- Closes a tracked vehicle's hull against rain and carries what stands on it.
- Datum: middle of the front edge; x across, y rearward.
- Hull rim below: 450 × 1,224 mm outside, 24 mm wide. M6 threads at x ±213, from y 12 to 1,212 every 150; at x ±70, y 12 and 1,212; at x ±165, y 12.
- Payload rails, 36 mm wide, lie along both edges from y 430, on the same threads. Antenna brackets use the outer four at y 12.
- Mast at y 564: 90 mm cable way, six M8 on a 150 mm circle. A plate below takes its 400 N m, through six M8 at x ±178, y 454, 564 and 674.
- A 342 × 382 mm tray lifts out, centred at y 969. Its cover has 16 M4 screws round a 359 × 405 mm rectangle.
- Four M16 × 1.5 sockets at y 1,190, x 70 to 160.
- Light equipment: a wind sensor's box on two M4 screws at x ±25, y 305, with an M12 × 1.5 gland midway; a marker lamp on two M4 screws at x 20, y 30 and 54, with a 6 mm hole for its lead midway.
- 25 a year.

Rails and mast plate take the heavy loads, so the lid can be one flat sheet: 6 mm aluminium 6061, laser cut, then countersunk and tapped. Aluminium keeps it light enough to lift off.

The opening is 346 × 392 mm, which leaves the tray 2 mm at each side and 5 mm at each end. A strip 52 mm wide remains on either side, and the rim supports nearly half of it.

Six millimetres also suit the threads: four turns of M16 × 1.5 for the sockets, and 1.5 diameters for the cover's M4 screws. The M6 holes are countersunk where the lid is screwed down by itself, and plain where a rail or bracket lies on top. The mast plate's bolts stand 11 mm inside the rails, so little of the lid bends between them. Small holes near the front are for light equipment.

The part in CadQuery (millimetres):

```python
"""Deck lid. The brief's datum, the middle of the front edge, lies at y -600 here; x points to the vehicle's left, and z 0 is the top face."""

import math
import cadquery as cq

SIDES = (-1, 1)  # right, left
CLEAR = {3: 3.4, 4: 4.5, 5: 5.5, 6: 6.6, 8: 9, 10: 11, 12: 13.5, 16: 17.5}  # ISO 273 medium


def polar(circle, count, start=0):
    """Points on a bolt circle of that diameter."""
    return [(circle / 2 * math.cos(a), circle / 2 * math.sin(a)) for a in (math.radians(start + 360 * k / count) for k in range(count))]


HULL_HALF = 225
NOSE_Y = -600
TAIL_Y = 624
LID_T = 6
RIM_W = 24
LID_X, LID_PITCH = HULL_HALF - RIM_W / 2, 150
LID_Y = [NOSE_Y + RIM_W / 2 + k * LID_PITCH for k in range(9)]
RAIL_Y = -170
ANTENNA_X = 204
BRACKET_SCREWS = [(LID_X, LID_Y[0]), (2 * ANTENNA_X - LID_X - 30, LID_Y[0])]
RAIL_SCREWS = [(s * LID_X, y) for s in SIDES for y in LID_Y if y > RAIL_Y]
LID_SCREWS = [(s * LID_X, y) for s in SIDES for y in LID_Y[1:] if y < RAIL_Y] + [(s * 70, y) for s in SIDES for y in (LID_Y[0], LID_Y[-1])]
HATCH_Y = 369
HATCH = (346, 392)
HATCH_LAND = 13
HATCH_SCREWS = [(i * (HATCH[0] + HATCH_LAND) / 4, HATCH_Y + j * (HATCH[1] + HATCH_LAND) / 4) for i in range(-2, 3) for j in range(-2, 3) if 2 in (abs(i), abs(j))]
MAST_Y = -36
FOOT_BOLTS = polar(150, 6)
MAST_TIES = [(s * 178, MAST_Y + y) for s in SIDES for y in (-110, 0, 110)]
DECK_BOX_Y = -295
DECK_BOX_FEET = [(-25, 0), (25, 0)]
BEACON_AT = (20, -558)
BEACON_BOLTS = [(0, -12), (0, 12)]
MAST_PORT = 90
DECK_PORTS = [(x, 590) for x in (100, 70, 130, 160)]  # sockets for the rear frame's leads: network, supply, upper stop and remote stop


hatch = (
    cq.Workplane("XY")
    .moveTo(0, HATCH_Y)
    .rect(*HATCH)
    .extrude(-LID_T)
    .edges("|Z")
    .fillet(5)
)

lid = (
    cq.Workplane("XY")
    .moveTo(0, (NOSE_Y + TAIL_Y) / 2)
    .rect(2 * HULL_HALF, TAIL_Y - NOSE_Y)
    .extrude(-LID_T)
    .edges("|Z")
    .fillet(2)
    .pushPoints(LID_SCREWS)
    .cskHole(CLEAR[6], 2.24 * 6, 90)  # ISO 10642 screws
    .pushPoints(RAIL_SCREWS + [(s * x, y) for s in SIDES for x, y in BRACKET_SCREWS])
    .hole(CLEAR[6])
    .pushPoints([(0, MAST_Y)])
    .hole(MAST_PORT)
    .pushPoints([(u, MAST_Y + v) for u, v in FOOT_BOLTS] + MAST_TIES)
    .hole(CLEAR[8])
    .pushPoints([(u, DECK_BOX_Y + v) for u, v in DECK_BOX_FEET] + [(BEACON_AT[0] + u, BEACON_AT[1] + v) for u, v in BEACON_BOLTS])
    .hole(4)
    .pushPoints([(0, DECK_BOX_Y)])
    .hole(12)  # M12 x 1.5 gland
    .cut(hatch)
    .pushPoints(HATCH_SCREWS)
    .hole(4)
    .pushPoints([BEACON_AT])
    .hole(6)
    .pushPoints(DECK_PORTS)
    .hole(16)  # M16 x 1.5 sockets
)

result = lid
```
